Inside a hollow robot joint, the motor's shaft spins at up to 5,000 rpm round a bundle of wires about 3 mm thick. A liner has to keep the two apart and also carry the joint's position magnet.

Requirements, with positions along the axis from the drive's mounting face:
- It turns with the output flange, bonded into a 6.05 mm bore from -2.8 to +4, and ends flush with that bore.
- Its far end is steadied by a polymer bush of 6.06 mm bore in the spinning shaft, from -43.8 to -40.8.
- The shaft's own bore is 7 mm.
- A magnet ring of 6.05 mm bore is bonded on, flush with the far end at -45.1. A magnetic sensor reads it, so the liner mustn't disturb the field.
- 800 a year.

The bush and the flange settle the outside at 6 mm, which leaves wall and material to choose. I want the widest passage for the wires, so the wall is only 0.5 mm and the bore 5 mm. The tube carries no joint torque, only the magnet ring and the drag of the bush.

Plain steel would draw the magnet's field away from the sensor. Stainless 304 is nearly non-magnetic, stiff enough at this wall, and hard enough for the bush to run on. At 5,000 rpm the rubbing speed is π x 0.006 x 83 = 1.6 m/s, so the outside is ground smooth.

It starts as drawn tube, bought annealed because cold drawing makes 304 somewhat magnetic, and is faced to 49.1 mm. That length matters, because it puts the magnet at its distance from the sensor. There are no steps or holes. The outside stays 0.5 mm clear of the spinning shaft.

The model, in CadQuery:

```python
"""Small cable tube."""

import cadquery as cq

RUN_GAP = 1  # between the plate that holds a module and the bracket that it turns
RETAINER_LIP = 1
BOARD_POST, MAGNET_GAP = 3.5, 1.4  # from the driver's face to the end shield, and to the encoder rings

# A module's sizes, with the levels that follow from them.
plate = 4
bearing = (20, 36, 8)
gears = 7
stack = 10
tube = (5, 6)

out = plate + RUN_GAP  # where the driven bracket begins
shoulder = -RETAINER_LIP - bearing[2]
gear_top = shoulder - 1
gear_end = gear_top - gears
stack_top = gear_end - 8.5
stack_end = stack_top - stack
end = stack_end - 4.5  # rear face of the housing
back = end - 3  # rear face of the end shield
board = back - BOARD_POST
magnets = board + MAGNET_GAP

bore, d = tube

result = (
    cq.Workplane("XY", origin=(0, 0, magnets))
    .circle(d / 2)
    .circle(bore / 2)
    .extrude(out - 1 - magnets)
)
```
